Moving plate of a small upright ball-screw axis that carries a soldering tool.

Datum: x along the travel from the plate's middle, y across, z outward from the guide blocks' faces.

- Two guide blocks at z 0, with M3 threads at x ±8, y ±18.5 and ±33.5.
- Nut bracket, also at z 0: M3 at x -24 and -14, y ±11.5.
- The base's side walls end at z -2; the axis is 80 wide.
- A fixed cover, 56 wide, lies from z 10 to 11.9 over the middle.
- The tool bracket mounts outside the cover: M4 at x ±22, y ±34.5, and 4 mm dowels at x 0, y ±34.5.
- Two stop buffers, 8 mm across, meet the end face at y ±25, z 4.5.
- A sensor flag screws to one side: M3 at x ±14.5, z 5.
- The tool presses with 44 N, 60 in front of the bracket's seat. Peak screw thrust is 1090 N.
- 60 a year.

The load has to pass from under a fixed cover to a bracket outside it. So the plate is a bridge: a low middle that runs beneath the cover, and two ears that rise beside it.

The middle is 8.5 mm thick, which leaves 1.5 mm to the cover and gives the 8 mm buffers a full face to meet. The ears start at y ±29, 1 mm from the cover's edges, and reach z 15, so the bracket clears the cover by 3.1 mm.

The press makes a moment of 44 x 60 = 2640 N mm. Over screws 44 mm apart that is 60 N for each pair, so M4 is ample.

It is milled from 6061 block, 60 x 80 mm, from both sides. Aluminium keeps the moving mass low. Twelve counterbored holes take the M3 heads, which end flush with the middle's surface or lower, with 5.5 mm of metal under them. The dowel holes are reamed slightly small, so the pins stay in the plate.

The part in CadQuery (millimetres):

```python
"""Z carriage. Here z counts from the underside of the axis's base: the guide blocks' faces, the brief's z 0, lie at z 44."""

import cadquery as cq


def pair(half, middle=0):
    return (middle - half, middle + half)


def grid(firsts, seconds):
    return [(a, b) for a in firsts for b in seconds]


PITCH = {3: 0.5}
TAP_DRILL = {3: 2.5}
CLEAR = {3: 3.4}
COUNTERBORE = {3: 6.2}
DOWEL_PRESS = 0.02

wide = 80
rail_y = 26
block_holes = grid(pair(8), pair(7.5))
sunk = 3
carriage, under, top = 60, 44, 52.5
ear, ear_top = 29, 59
ear_screws = grid(pair(22), pair(34.5))
ear_dowels = grid([0], pair(34.5))
ear_m = 4
m = 3
lug_screws = grid((6, 16), pair(11.5))
FLAG_HOLES = pair(14.5)


def blind_holes(plane, spots, d, depth, drill, drill_depth):
    """Blind holes that end in the drill's point."""
    tool = (
        cq.Workplane("XZ")
        .polyline([
            (0, 0),
            (d / 2, 0),
            (d / 2, -depth),
            (drill / 2, -depth),
            (drill / 2, -drill_depth),
            (0, -drill_depth - 0.3 * drill),
        ])
        .close()
        .revolve(360, (0, 0, 0), (0, 1, 0))
        .val()
    )
    return cq.Workplane(plane).pushPoints(spots).eachpoint(lambda loc: tool.moved(loc), True)


def tapped(plane, spots, m, depth):
    """Blind threads, drilled three pitches deeper."""
    return blind_holes(plane, spots, m, depth, TAP_DRILL[m], depth + 3 * PITCH[m])


def reamed(plane, spots, d, depth, press=DOWEL_PRESS, deeper=1.5):
    """Blind dowel holes, reamed under size so that an m6 pin is a press fit."""
    return blind_holes(plane, spots, d - press, depth, d - 0.2, depth + deeper)


block_spots = [(a, v + b) for v in pair(rail_y) for a, b in block_holes]
lug_spots = [(a - carriage / 2, b) for a, b in lug_screws]

upper_face = cq.Plane(origin=(0, 0, ear_top), xDir=(1, 0, 0), normal=(0, 0, 1))
flag_face = cq.Plane(origin=(0, wide / 2, under + 5), xDir=(1, 0, 0), normal=(0, 1, 0))

channel = cq.Workplane("XY", origin=(0, 0, top)).box(
    carriage, 2 * ear, ear_top - top, centered=(True, True, False)
)

result = (
    cq.Workplane("XY", origin=(0, 0, under))
    .box(carriage, wide, ear_top - under, centered=(True, True, False))
    .edges("|Z")
    .fillet(1)
    .cut(channel)
    .copyWorkplane(cq.Workplane(upper_face))
    .pushPoints(block_spots + lug_spots)
    .cboreHole(CLEAR[m], COUNTERBORE[m], ear_top - top + sunk)
    .pushPoints(ear_screws)
    .hole(ear_m)
    .cut(reamed(upper_face, ear_dowels, ear_m, 7))
    .cut(tapped(flag_face, [(x, 0) for x in FLAG_HOLES], 3, 6))
)
```
